The forearm joins a robot's roll flange to its wrist. Datum: the flange's face, x forward along the roll axis, y along the bend axis at x = 201 mm.

- Roll flange: 100 across, spigot 84 by 25 long, four radial M5 threads at x = 17, 30° to both sides of top and bottom. Cables come through an arc slot 11 wide, 34 from the axis, over 60° on its −y side.
- Wrist: 64 wide, bends ±120°; its tail sweeps a radius of 66.
- Bend reducer: rim 70 seated at y = 40, body 54, six M3 on 63.
- Far side: ball bearing 30 by 42 by 7, between y = −37 and −44.
- Motor: 40 square, reaching back to y = −44 and with its plugs to −52, 1:1 belt with 105 centres, on a 44 by 68 plate at y = 40, M3 at x ±11 and z ±28 from its shaft, sliding 2 mm each way along x.
- An M16 connector and an M8 air outlet go on top.

The load is 3 kg, 158 mm beyond the bend axis. Both sides get covers.

The wrist needs support on both sides and the cables need a way through, so this is a hollow fork. I cast it in A356 with 4.5 mm walls. Two sand cores form it, one for the room inside and one for the gap of the fork, and it is milled from four sides.

The gap is 69 mm wide and its throat has a radius of 72, which leaves the wrist 2.5 mm at each side and 6 behind its tail.

The belt puts the motor at x = 96. The outline is a 48 mm radius round the motor and 43.5 round the bend axis, joined by straight lines.

At the roll end, an 84 mm bore takes the whole spigot. The load bends this joint with 3 × 9.81 × 0.359 = 10.6 N m. The long spigot carries that, and four countersunk radial screws hold it in place.

The bearing's seat is 0.015 mm tight, so the outer ring can't creep.

CAD program (build123d, mm):

```python
"""Forearm. The flange's face is at x = 101 here, so each x is the brief's plus 101."""

import math
from collections import namedtuple
from functools import cache
from build123d import *

PITCH = {2.5: 0.45, 3: 0.5, 4: 0.7, 5: 0.8, 6: 1, 8: 1.25, 10: 1.5, 12: 1.75, 16: 1.5}
CORE = {2.5: 2.05, 3: 2.5, 4: 3.3, 5: 4.2, 6: 5, 8: 6.8, 10: 8.5, 12: 10.2, 16: 14.5}
CLEAR = {2.5: 2.9, 3: 3.4, 4: 4.5, 5: 5.5, 6: 6.6, 8: 9, 10: 11}
SUNK_HEAD = 2.24  # head of an ISO 10642 screw, in diameters
DRILL_POINT = 118
TAP_RUN_OUT = 2.5  # pitches of core hole under a thread
REAM_STOCK, REAM_RUN_OUT = 0.15, 0.6
LEAD_IN = 0.5
STOCK = 2.5  # on cast faces that are milled
WEDGE = 4.5  # the same where the face lies along the pull and needs draft
Cut = namedtuple("Cut", "kind mouths d depth", defaults=(0, 0))
LOW = (Align.CENTER, Align.CENTER, Align.MIN)
HIGH = (Align.CENTER, Align.CENTER, Align.MAX)
SIDES = (-1, 1)


def at(way, level, spots=((0, 0),)):
    """Planes that look along way ("+X" to "-Z") at that level, through spots given in the two other coordinates."""
    k, sign = "XYZ".index(way[1]), int(way[0] + "1")
    normal = [sign * (i == k) for i in range(3)]
    return [Plane((*s[:k], level, *s[k:]), x_dir=(0, 1, 0) if k == 0 else (1, 0, 0), z_dir=normal) for s in spots]


def grid(us, vs):
    return [(u, v) for u in us for v in vs]


def both(size, middle=0):
    return (middle - size, middle + size)


def polar(r, angle):
    return (r * math.cos(math.radians(angle)), r * math.sin(math.radians(angle)))


def circle(n, pcd, start=0):
    return [polar(pcd / 2, start + 360 * k / n) for k in range(n)]


def on(planes, spots=((0, 0),), lift=0):
    """Planes parallel to the given ones, through spots in their own coordinates."""
    return [Plane(p.from_local_coords((u, v, lift)), x_dir=p.x_dir, z_dir=p.z_dir) for p in planes for u, v in spots]


def back(planes, depth=0):
    """The same places seen from the other side, so much further in."""
    return [Plane(p.origin - p.z_dir * depth, x_dir=p.x_dir, z_dir=-p.z_dir) for p in planes]


def clear(mouths, m, depth):
    return Cut("hole", mouths, CLEAR[m], depth + 0.5)


def sunk(mouths, m, depth):
    return [clear(mouths, m, depth), Cut("sink", mouths, SUNK_HEAD * m + 0.1)]


def tapped(mouths, m, reach):
    """Threads for a screw that goes in so far, or through a wall of that thickness."""
    return Cut("tap", mouths, m, math.ceil(2 * (reach + 2 * PITCH[m])) / 2)


def zero_mark(way, level, spot):
    """A dimple; the two on either side of a joint line up when its axis is at zero"""
    return Cut("hole", on(at(way, level, [spot]), lift=0.5), 2, 1.5)


def outline(points, plane=Plane.XY):
    """A closed sketch through (u, v) or (u, v, corner radius)."""
    with BuildSketch(plane) as sketch:
        Polygon(*[p[:2] for p in points], align=None)
        for u, v, radius in (p for p in points if len(p) > 2):
            fillet(sketch.vertices().sort_by_distance((u, v, 0))[0], radius)
    return sketch.sketch


def rounded(length, width, radius, plane):
    with BuildSketch(plane) as sketch:
        RectangleRounded(length, width, radius)
    return sketch.sketch


def arc_slot(radius, width, start, sweep):
    with BuildSketch() as sketch:
        with BuildLine(mode=Mode.PRIVATE):
            middle = CenterArc((0, 0), radius, start, sweep)
        SlotArc(middle, width)
    return sketch.sketch


def spin(profile, plane=Plane.XY, mode=Mode.ADD):
    """Revolves a profile of (radius, height) about the plane's z."""
    upright = Plane(plane.origin, x_dir=plane.x_dir, z_dir=-plane.y_dir)
    revolve(outline(profile, upright), Axis(plane.origin, plane.z_dir), mode=mode)


def block(xs, ys, zs, mode=Mode.ADD):
    with Locations((min(xs), min(ys), min(zs))):
        Box(*(abs(b - a) for a, b in (xs, ys, zs)), align=Align.MIN, mode=mode)


def post(planes, d, height, mode=Mode.ADD):
    with Locations(*planes):
        Cylinder(d / 2, abs(height), align=LOW if height > 0 else HIGH, mode=mode)


def boss(planes, d, height, draft=3, mode=Mode.ADD):
    """A drafted boss whose top, d across, lies on the plane."""
    with Locations(*planes):
        Cone(d / 2 + height * math.tan(math.radians(draft)), d / 2, height, align=HIGH, mode=mode)


@cache
def cutter(kind, d, depth):
    """The room that one feature takes, under a mouth at z = 0."""
    def drilled(size, deep):
        return [(size / 2, -deep), (0, -deep - size / 2 / math.tan(math.radians(DRILL_POINT / 2)))]

    with BuildPart() as room:
        if kind == "groove":
            extrude(arc_slot(*d), amount=-depth)
        elif kind == "flats":
            Cylinder(d[0] / 2, depth, align=HIGH)
            block(both(d[1] / 2), both(d[0]), (0, -depth), Mode.INTERSECT)
        elif kind == "notch":
            Cylinder(d[0] / 2, depth, align=HIGH)
            block(both(d[1] / 2), (0, d[2] - d[0] / 2), (0, -depth))
        elif isinstance(d, tuple):
            extrude(rounded(*d, Plane.XY), amount=-depth)
        elif kind == "hole":
            spin([(0, 0), (d / 2, 0), *drilled(d, depth)])
        elif kind == "tap":
            spin([(0, 0), (d / 2, 0), (d / 2, -depth), (CORE[d] / 2, -depth), *drilled(CORE[d], depth + TAP_RUN_OUT * PITCH[d])])
        elif kind == "ream":
            spin([(0, 0), (d / 2, 0), (d / 2, -depth - REAM_RUN_OUT), *drilled(d - REAM_STOCK, depth + REAM_RUN_OUT)])
        elif kind == "sink":
            spin([(0, d / 2), (d / 2, d / 2), (d / 2, 0), (0, -d / 2)])
        elif kind == "seat":
            spin([(0, 0), (d / 2 + LEAD_IN, 0), (d / 2, -LEAD_IN), (d / 2, -depth), (0, -depth)])
        else:
            Cylinder(d / 2, depth, align=HIGH)
    return room.part


def machine(cuts):
    """Takes the machined features out of the part being built."""
    for cut in cuts:
        if cut.kind == "face":
            split(bisect_by=cut.mouths[0], keep=Keep.BOTTOM)
        else:
            with Locations(*cut.mouths):
                add(cutter(cut.kind, cut.d, cut.depth), mode=Mode.SUBTRACT)


def spot_face(floors, d, height):
    """A pocket given by its floor."""
    return Cut("pocket", on(floors, lift=height), d, height)


Gear = namedtuple("Gear", "size ratio torque brim brim_t pcd n m body body_l out length out_pcd out_n out_m out_t pilot o_ring pin pin_angle grams")
GEAR_14 = Gear(14, 50, 7, 70, 7, 63, 6, 3, 54, 20, 38, 23, 22, 6, 3, 9, 34, 40, (3, 8), 30, (260, 90, 40))
Belt = namedtuple("Belt", "teeth centres width hub shaft flat_from flat_angle")
BELT_5 = Belt(20, 105, 6, 4.5, 8, 1.5, -90)


def brim_holes(gear):
    return circle(gear.n, gear.pcd, 180 / gear.n)


FOREARM_L = 302
PRINT_L = 24  # core prints
WRIST_BEARING = (30, 42, 7)
WRIST_TIGHT = 0.015
BELT_SLIDE = 2  # each way, in the motor plates' slots


def limb_outline(radii, length, inset, plane, waist=0):
    """Two round ends, on the plane's origin and length along its y, joined by a waist of that radius or by straight lines."""
    a, b = radii[0] - inset, radii[1] - inset
    if waist:
        far, near = radii[0] + waist, radii[1] + waist
        v = (far**2 - near**2 + length**2) / (2 * length)
        centre = Vector(math.sqrt(far**2 - v**2), v)
        low, high = centre * (a / far), Vector(0, length) + (centre - Vector(0, length)) * (b / near)
    else:
        way = Vector(math.sqrt(1 - ((a - b) / length) ** 2), (a - b) / length)
        low, high = way * a, Vector(0, length) + way * b
    with BuildSketch(plane) as sketch:
        with BuildLine():
            ThreePointArc((-low.X, low.Y), (0, -a), low)
            RadiusArc(low, high, waist + inset) if waist else Line(low, high)
            ThreePointArc(high, (0, length + b), (-high.X, high.Y))
            RadiusArc((-high.X, high.Y), (-low.X, low.Y), waist + inset) if waist else Line((-high.X, high.Y), (-low.X, low.Y))
        make_face()
    return sketch.sketch


def drafted(section, plane, length, angle, mode=Mode.ADD):
    """A rounded rectangle on the plane, widening over length behind it."""
    grow = length * math.tan(math.radians(angle))
    loft([rounded(*section, plane), rounded(section[0] + 2 * grow, section[1] + 2 * grow, section[2] + grow, plane.offset(-length))], mode=mode)


COLLAR_R, COLLAR_X, COLLAR_SPIGOT, COLLAR_SPIGOT_L = 50, 101, 84, 25
SCOOP_R, SCOOP_X, SCOOP_ANGLES, COLLAR_SCREW_X = 47, (104, 146), (60, 120, 240, 300), 118
COLLAR_SCREWS = [Plane((COLLAR_SCREW_X, *polar(SCOOP_R, a)), x_dir=(1, 0, 0), z_dir=(0, *polar(1, a))) for a in SCOOP_ANGLES]
FOREARM_R = (48, 43.5)
FOREARM_SEAM = 48
FOREARM_WALL = 4.5
FOREARM_DRAFT = 1.7  # how far the outline draws in from the middle to the seam
FORK_HALF, THROAT_R, FORK_FLOOR = 34.5, 72, 42
MOTOR_5_X = FOREARM_L - BELT_5.centres
MOTOR_5, MOTOR_PLATE_5, PLATE_5_HOLES = at("+Y", 40, [(MOTOR_5_X, 0)]), (44, 68, 6, 3), grid(both(11), both(28))
SEAT_5 = at("-Y", 40 + GEAR_14.brim_t, [(FOREARM_L, 0)])
BRIM_5 = back(SEAT_5, -GEAR_14.brim_t)
WRIST_BEARING_Y = 37
FOREARM_COVER_SCREWS = [(158, 0), *grid([250], both(36))]
USER_PAD = (202, 22)
USER_PAD_Z = 50
AIR_OUTLET = at("+Z", 43.5, [(180, -8)])


def forearm_outline(y, inset):
    return limb_outline(FOREARM_R, BELT_5.centres, inset, Plane((MOTOR_5_X, y, 0), x_dir=(0, 0, 1), z_dir=(0, 1, 0)))


@cache
def forearm_outer():
    side = FOREARM_SEAM + STOCK
    with BuildPart() as pockets:
        for s in SIDES:
            loft([forearm_outline(s * FORK_FLOOR, FOREARM_DRAFT + FOREARM_WALL + 0.4), forearm_outline(s * (side + 1), FOREARM_DRAFT + FOREARM_WALL)])
            boss(at("+Y" if s > 0 else "-Y", s * (side + 2), FOREARM_COVER_SCREWS), 9, 12, mode=Mode.SUBTRACT)
    with BuildPart() as forearm:
        spin([(0, COLLAR_X - WEDGE), (COLLAR_R, COLLAR_X - WEDGE), (COLLAR_R, 142, 60), (COLLAR_R - 7, 190), (0, 190)], at("+X", 0)[0])
        for seat in COLLAR_SCREWS:
            start, end = (x - COLLAR_SCREW_X for x in SCOOP_X)
            extrude(outline([(start - 2, 4), (start + 3, 0), (end - 3, 0), (end + 2, 4)], Plane(seat.origin, x_dir=seat.x_dir, z_dir=-seat.y_dir)), amount=20, both=True, mode=Mode.SUBTRACT)
        loft([forearm_outline(-side, FOREARM_DRAFT), forearm_outline(0, 0), forearm_outline(side, FOREARM_DRAFT)], ruled=True)
        drafted((34, 25, 6), at("+Y", USER_PAD[1] + 13, [(USER_PAD[0], USER_PAD_Z - 10)])[0], USER_PAD[1] + 13, 2)
        add(pockets.part, mode=Mode.SUBTRACT)
    return forearm.part


@cache
def forearm_cores():
    wrist = at("+Y", 0, [(FOREARM_L, 0)])
    with BuildPart() as room:
        extrude(forearm_outline(0, FOREARM_DRAFT + FOREARM_WALL), amount=FORK_HALF, both=True)
        post(on(wrist, lift=-FORK_HALF), 2 * (THROAT_R + 6), 2 * FORK_HALF, Mode.SUBTRACT)
        spin([(0, COLLAR_X - PRINT_L - 10), (COLLAR_SPIGOT / 2 - 2, COLLAR_X - PRINT_L - 10), (COLLAR_SPIGOT / 2 - 2, 138), (32, 175), (0, 175)], at("+X", 0)[0])
    with BuildPart() as fork:
        spin([(0, -FORK_HALF), (THROAT_R, -FORK_HALF, 3), (THROAT_R + 1.2, 0), (THROAT_R, FORK_HALF, 3), (0, FORK_HALF)], wrist[0])
    return [room.part, fork.part]


FOREARM_CUTS = [Cut("face", at("-X", COLLAR_X)), Cut("seat", at("-X", COLLAR_X), COLLAR_SPIGOT, COLLAR_SPIGOT_L + 1), *sunk(COLLAR_SCREWS, 5, 8),
                *(spot_face(at(way, s * FOREARM_SEAM, [(249, 0)]), (210, 104, 12), 4) for way, s in (("+Y", 1), ("-Y", -1))),
                spot_face(BRIM_5, GEAR_14.brim + 1.5, 8), Cut("seat", BRIM_5, GEAR_14.body, 7), tapped(on(BRIM_5, brim_holes(GEAR_14)), 3, 5.5),
                spot_face(MOTOR_5, (MOTOR_PLATE_5[0] + 2 * BELT_SLIDE + 1, MOTOR_PLATE_5[1] + 1, 6), 8), Cut("pocket", MOTOR_5, (45, 42, 6), 7), tapped(on(MOTOR_5, PLATE_5_HOLES), 3, 5.5),
                spot_face(at("-Y", -FORK_HALF + 1, [(MOTOR_5_X - 3, 0)]), (56, 60, 12), 14), spot_face(at("-Y", -FORK_HALF + 1, [(FOREARM_L, 0)]), WRIST_BEARING[1] - 4, 10),
                Cut("seat", at("-Y", -WRIST_BEARING_Y - WRIST_BEARING[2], [(FOREARM_L, 0)]), WRIST_BEARING[1] - WRIST_TIGHT, WRIST_BEARING[2]),
                tapped(at("+Y", FOREARM_SEAM, FOREARM_COVER_SCREWS), 3, 6), tapped(at("-Y", -FOREARM_SEAM, FOREARM_COVER_SCREWS), 3, 6),
                Cut("face", at("+Z", USER_PAD_Z)), tapped(at("+Z", USER_PAD_Z, [USER_PAD]), 16, 12), spot_face(AIR_OUTLET, 13, 7), tapped(AIR_OUTLET, 8, 7),
                zero_mark("+Z", FOREARM_R[1] - FOREARM_DRAFT + 0.4, (FOREARM_L, FORK_HALF + 4))]
outer = forearm_outer()
cores = forearm_cores()
cuts = FOREARM_CUTS

with BuildPart() as casting:
    add(outer)
    for core in cores:
        add(core, mode=Mode.SUBTRACT)
    machine(cuts)

result = casting.part
```
